Each propeller blade of a small drone swings on its own screw, folding for transport and flinging out in flight. Please design that screw.

It goes into the top of the motor's bell, which is 2.1 mm thick and tapped M1.6 x 0.35 right through. The motor's coils begin 0.6 mm below. The blade's eye lies on the bell. It has a 2.8 mm bore and is 2.05 mm thick under a round recess 5.2 mm across. The blade must stay free to turn when the screw is tight. At the highest speed, 11,800 rpm, the blade pulls sideways with about 55 N. Customers replace blades themselves, so one common hand tool must fit from above. Eight go into each drone: 1.6 million a year.

At 1.6 million a year this is a headed part: C10C wire, formed in several blows, with a rolled thread and nickel plating. Turning would cut most of the wire away to leave a 1.6 mm thread under a 4.8 mm head.

A shoulder makes tightness independent of the blade. It is 2.6 mm across and 2.25 mm long and is meant to seat on the bell, so the 2.05 mm eye keeps 0.2 mm of play under the head and 0.2 mm in its bore. The head, 4.8 mm across and 0.8 mm high, drops into the blade's recess.

The thread ends 2.1 mm below the shoulder, flush with the inside of the bell and clear of the coils. It starts one pitch down, on a neck of the blank's 1.37 mm. A plain M1.6 tapped hole is only 1.22 to 1.32 mm wide inside its thread, so it would not take that neck, and the shoulder would stop up to 0.35 mm short of its seat. The motor's designer is therefore asked to counterbore the bell's two tapped holes from above, 1.7 mm wide and 0.4 mm deep. Until the bell has them the screw does not fit, and it should not be made before that is settled. The neck will then stand in the counterbore, and the 1.7 mm of tapped hole below it still holds four full turns of thread. Unsupported, 55 N acting 1.4 mm above the thread's 1.17 mm core would bend it at about 490 MPa, so the shoulder must seat tightly. A thread-locking patch, which is not drawn, keeps the screw from working loose. The 1.5 mm hex socket is 1.3 mm deep and reaches into the shoulder, as the head alone is too thin for it.

CAD program (build123d, mm):

```python
"""Blade screw."""

from build123d import *

CUT = Mode.SUBTRACT
MOTOR_M = 1.6
MOTOR_PITCH = 0.35
SHOULDER_D, SHOULDER_L, PIVOT_HEAD_D, PIVOT_HEAD_H, PIVOT_THREAD_L, PIVOT_KEY, PIVOT_KEY_DEPTH = 2.6, 2.25, 4.8, 0.8, 2.1, 1.5, 1.3
PIVOT_BLANK = MOTOR_M - 0.65 * MOTOR_PITCH


def pivot_screw_profile(shank):
    """The thread ends one pitch short of the shoulder, on a neck of the blank's size, which needs a counterbore in the bell."""
    top, neck = SHOULDER_L + PIVOT_HEAD_H, [(shank / 2, -MOTOR_PITCH), (PIVOT_BLANK / 2, -MOTOR_PITCH)] if shank > PIVOT_BLANK else []
    return [(0, -PIVOT_THREAD_L), (shank / 2 - 0.15, -PIVOT_THREAD_L), (shank / 2, 0.2 - PIVOT_THREAD_L), *neck, (PIVOT_BLANK / 2, 0), (SHOULDER_D / 2, 0), (SHOULDER_D / 2, SHOULDER_L),
            (PIVOT_HEAD_D / 2, SHOULDER_L), (PIVOT_HEAD_D / 2, top - 0.25), (PIVOT_HEAD_D / 2 - 0.25, top), (0, top)]


with BuildPart() as screw:
    with BuildSketch(Plane.XZ):
        Polygon(*pivot_screw_profile(MOTOR_M), align=None)
    revolve(axis=Axis.Z)
    with BuildSketch(Plane.XY.offset(SHOULDER_L + PIVOT_HEAD_H)):
        RegularPolygon(PIVOT_KEY / 2, 6, major_radius=False)
    extrude(amount=-PIVOT_KEY_DEPTH, mode=CUT)

result = screw.part
```
